A satellite receiver has to stand upright at the tail of a drone, on a deck that slopes. Measure from the top of the mast, on its axis.

The receiver weighs 40 g. Its head is 62 across and rests on a foam ring that is 2 thick when squeezed. Its stem is 39.7 across and 24 long, with an O-ring for a 40 bore. Two M4 threads in the stem face forward and aft, 12 below the head's underside; use M4×10 screws. Its lead ends in a plug of 8.5 by 4.5 that must pass down into the body.

The deck's skin passes about 54 below the top on the axis and falls aft at about 25°. It has a 16 hole there. Rain runs down the deck. Light weight counts, since it sits high and far aft. 40 a year, one each.

The receiver wants a 60 top and the deck only a small foot, so the mast is 60 across for 26 mm, then narrows to 46. The foot is cut to the deck's own curve with 0.15 for glue, and a 15.5 pilot drops into the deck's hole to place it.

Inside is the 40 bore with a lead-in for the O-ring. Below it the hollow follows the outside down to the floor, and a 10 passage leads on through floor and pilot, just wide enough for the plug.

The floor slopes with the deck and is 2 thick all over. A cone round the axis would funnel the plug into the passage, but the deck falls aft, so a solid wedge up to about 20 deep would stay behind the passage. That is some 8 g more than a floor of 2 needs. Without the funnel, the plug is set into the passage with long pliers, through the open bore.

A solid wall from 40 to 60 would be 10 thick, so I make it double: two skins of 1.5 with a ring-shaped pocket between. The pocket opens downward into the hollow, so loose powder comes out. A solid strip stays at the front and at the back for the screws. Their heads sink 7, which lets an M4×10 reach nearly 7 into the stem.

Sintering makes such a pocket in one piece without supports, and PA12 is light. It is painted outside.

The model, in CadQuery:

```python
"""Tail mast. Stands on the deck's slope; z = 0 is its top."""

import math
import cadquery as cq

DECK = [(39, 178.5, 288.5), (43, 175.5, 285.5), (48, 169, 279), (55, 156, 266), (63, 137, 247), (68, 121, 231)]
MAST_BORE = 40
MAST_SCREW = 12
TAIL_MAST_Y, TAIL_MAST_D, TAIL_MAST_TOP, TAIL_MAST_FOOT, TAIL_MAST_HOLE, MAST_SEAL_T = 260, 60, 112, 46, 16, 3
TAIL_MAST_SINK = 7
SEAL_SQUEEZE = 1
STEM_L = 24
CLEAR = {2.5: 2.9, 3: 3.4, 4: 4.5, 5: 5.5, 6: 6.6}


def turned(points):
    return cq.Workplane("XZ").polyline(points).close().revolve(360, (0, 0), (0, 1))


def shell_rows(rows, wall=0.0):
    """Even rows on a fair curve through the given ones, from the rim on; with wall, those of the inside."""
    curve = cq.Edge.makeSpline([cq.Vector(a, b, z) for z, a, b in rows])
    way, fair = math.copysign(1, rows[-1][0] - rows[0][0]), []
    for k in range(15):
        p, t = curve.positionAt(k / 14), curve.tangentAt(k / 14)
        side, end = math.hypot(t.x, t.z), math.hypot(t.y, t.z)
        sink = -wall * t.x / side
        fair.append((p.z - way * sink, p.x - wall * abs(t.z) / side, p.y - (wall + sink * t.y / end) * end / abs(t.z)))
    return fair


def oval_body(rows):
    return cq.Solid.makeLoft(
        [
            cq.Wire.assembleEdges([cq.Edge.makeEllipse(a, b, cq.Vector(0, 0, z), cq.Vector(0, 0, 1), cq.Vector(1, 0, 0))])
            for z, a, b in rows
        ]
    )


place = cq.Location(cq.Vector(0, -TAIL_MAST_Y, 0.15 - TAIL_MAST_TOP))
deck = oval_body(shell_rows(DECK)).moved(place)
floor = oval_body(shell_rows(DECK, -2)).moved(place)  # the deck grown by 2: its top is the hollow's floor
foot, top, bore, pilot = TAIL_MAST_FOOT / 2, TAIL_MAST_D / 2, MAST_BORE / 2, (TAIL_MAST_HOLE - 0.5) / 2

hollow = (
    turned([(0, 0), (bore + 0.5, 0), (bore, -0.5), (bore, -STEM_L), (top - 3.5, -29.5), (foot - 2, -43.5), (foot - 2, -70), (0, -70)])
    .cut(floor)
    .union(cq.Workplane("XY", origin=(0, 0, -40)).circle(5).extrude(-30))  # the plug's passage
)
pockets = turned(
    [(bore + 1.5, -2), (top - 1.5, -2), (top - 1.5, -25.5), (top - 4.5, -30), (bore + 1.5, -30)]
).cut(cq.Workplane("XY").box(13, 2 * top, 2 * STEM_L - 6))

mast = (
    turned([(0, 0), (top, 0), (top, -26), (foot, -44), (foot, -72), (0, -72)])
    .cut(deck)
    .union(cq.Workplane("XY", origin=(0, 0, -40)).circle(pilot).extrude(-24))
    .cut(hollow)
    .cut(pockets)
)
for side in (1, -1):
    face = cq.Plane((0, side * top, MAST_SEAL_T - SEAL_SQUEEZE - MAST_SCREW), (1, 0, 0), (0, side, 0))
    mast = (
        mast.copyWorkplane(cq.Workplane(face))
        .pushPoints([(0, 0)])
        .cboreHole(CLEAR[4], 2 * 4.2, TAIL_MAST_SINK, 12)
    )

result = mast
```
